Stiffen a welded corner. It belongs to a drill frame that a rover sets down on stony soil; there are two such corners on each frame and one frame a year.

- A horizontal rail and an upright meet at a right angle. Both are aluminium tube, 20 mm square with a 1.5 mm wall, and a weld fillet runs along their joint.
- Datum: the inside corner, where the rail's top meets the upright's face.
- A stone under the rail can bring up to 20 Nm to the corner.
- At one of the two corners, an electrical terminal strip begins 52 mm from the upright, on top of the rail, and must stay removable.
- The frame's outer side slides along a guide, so nothing may stand out beyond the tubes' sides.

A flat gusset welded to the rail's top and the upright's face spreads the moment away from the corner weld. It reaches 45 mm along both, which leaves 7 mm to the terminal strip. Each welded edge is 41 mm long and 3 mm thick, a section modulus of about 850 mm³. Even if the plate took the 20 Nm alone, the bending stress at the ends of that edge would be about 24 MPa, against the roughly 100 MPa at which 6061 yields beside a weld.

It is cut by laser from 3.04 mm 6061-T6 sheet, about twice the tube's wall, and needs no folding. The plate stands on edge within the 20 mm width of the tubes, so the sliding side stays clear.

The inside corner is cut off by 4 mm to clear the fillet that is already there. The outer ends are 12 mm wide with 3 mm radii, which gives the welds something to end on and leaves no sharp points.

The part in build123d (millimetres):

```python
"""Corner plate. Braces a welded corner at the drill frame's foot."""

from build123d import *

PLATE = 3.04
CORNER_PLATE = 45


def outline(corners, plane=Plane.XY, radius=0):
    """A sketch through corners (x, y) or (x, y, radius)."""
    if sum(a[0] * b[1] - a[1] * b[0] for a, b in zip(corners, [*corners[1:], corners[0]])) < 0:
        corners = corners[::-1]
    with BuildSketch(plane) as sketch:
        Polygon(*(c[:2] for c in corners), align=None)
        for x, y, *own in corners:
            if size := own[0] if own else radius:
                fillet(sketch.vertices().sort_by_distance((x, y, 0))[0], size)
    return sketch.sketch


with BuildPart() as plate:
    extrude(outline([(-4, 0), (0, 4), (0, CORNER_PLATE), (-12, CORNER_PLATE, 3), (-CORNER_PLATE, 12, 3), (-CORNER_PLATE, 0)]), PLATE)

result = plate.part
```
